A cross plate inside a small plane's pod holds the front end of the boom tube and anchors a sliding electronics drawer. One per plane, 4,000 a year.

Measure y from the centre plane and z from the belly, in mm.

- Side frames: inner faces at y ±21, 2 thick, each with a slot for a tab 14 high at z 40.
- Boom tube: 8 × 8, centred at z 25. A 9 N tail load acts 409 behind the rear former, which stands 95 behind this plate; so the tube pushes here with about 40 N, up or down.
- Battery floor: two end tabs, 8 × 2, at y ±13, z 25.
- Drawer clamp: an M3 thumb screw at z 44 enters a blind nut with a 4.2 hole, backed by a pad.
- The drawer slides forward over the plate; its screws reach down to z 54.6.

The tube's 40 N governs the foot of this plate. It is laser-cut from 2 mm plywood, like the parts that tab into it, and needs no tooling.

The body's foot is at z 20 and the tube's slot starts at z 20.9, so a straight edge would leave 0.9 mm of wood under the tube. A lobe 18 mm wide carries the plate down to z 16 and makes that 4.9 mm. The shear is then 40 / (2 × 4.9 × 2) = 2 MPa.

The top stops at z 52, which lets the drawer's screws pass with 2.6 mm to spare. Tabs at both sides lock into the frames, and their corners are chamfered 0.4 mm to find the slots. Two slots take the floor's tabs, and a 4.2 mm hole at z 44 takes the blind nut's barrel.

The part in FreeCAD (millimetres):

```python
"""Front former, drawn flat: its x is the brief's y, its y the brief's z, and its thickness runs aft from z = 0."""

import FreeCAD as App
import Part
from FreeCAD import Vector

PLY = 2
PLAY = 0.2  # of a tab or the tube in its slot
LEAD_IN = 0.4  # the chamfer on the corners of tabs and lobe
TUBE = 8
TUBE_Z = 25
FRAME_Y = 21
FRAME_Z = 20
FLOOR_Z = 24
FLOOR_END_TAB = (13, 8)
FORMER_TOP = 52
FORMER_TABS = [(40, 14)]
FORMER_LOBE = (18, 8)  # under the boom tube
LOCK_Z = 44
NUT_HOLE = 4.2

# The right half of the outline, from the lobe up to the top
lobe_x = FORMER_LOBE[0] / 2
lobe_z = FRAME_Z - FORMER_LOBE[1] / 2
half = [
    (lobe_x - LEAD_IN, lobe_z),
    (lobe_x, lobe_z + LEAD_IN),
    (lobe_x, FRAME_Z),
    (FRAME_Y, FRAME_Z),
]
for z, length in FORMER_TABS:
    low, high = z - length / 2, z + length / 2
    half += [
        (FRAME_Y, low),
        (FRAME_Y + PLY - LEAD_IN, low),
        (FRAME_Y + PLY, low + LEAD_IN),
        (FRAME_Y + PLY, high - LEAD_IN),
        (FRAME_Y + PLY - LEAD_IN, high),
        (FRAME_Y, high),
    ]
half.append((FRAME_Y, FORMER_TOP))

corners = half + [(-x, y) for x, y in reversed(half)]
outline = Part.makePolygon([Vector(x, y, 0) for x, y in corners + corners[:1]])
blank = Part.Face(outline).extrude(Vector(0, 0, PLY))

# Slots as (x, y, length, width), holes as (x, y, diameter)
slots = [(0, TUBE_Z, TUBE, TUBE)]
slots += [(side * FLOOR_END_TAB[0], FLOOR_Z + PLY / 2, FLOOR_END_TAB[1], PLY) for side in (-1, 1)]
holes = [(0, LOCK_Z, NUT_HOLE)]

cutters = []
for x, y, length, width in slots:
    length, width = length + PLAY, width + PLAY
    cutters.append(Part.makeBox(length, width, PLY + 2, Vector(x - length / 2, y - width / 2, -1)))
for x, y, diameter in holes:
    cutters.append(Part.makeCylinder(diameter / 2, PLY + 2, Vector(x, y, -1)))

result = blank.cut(cutters)
Part.show(result)
```
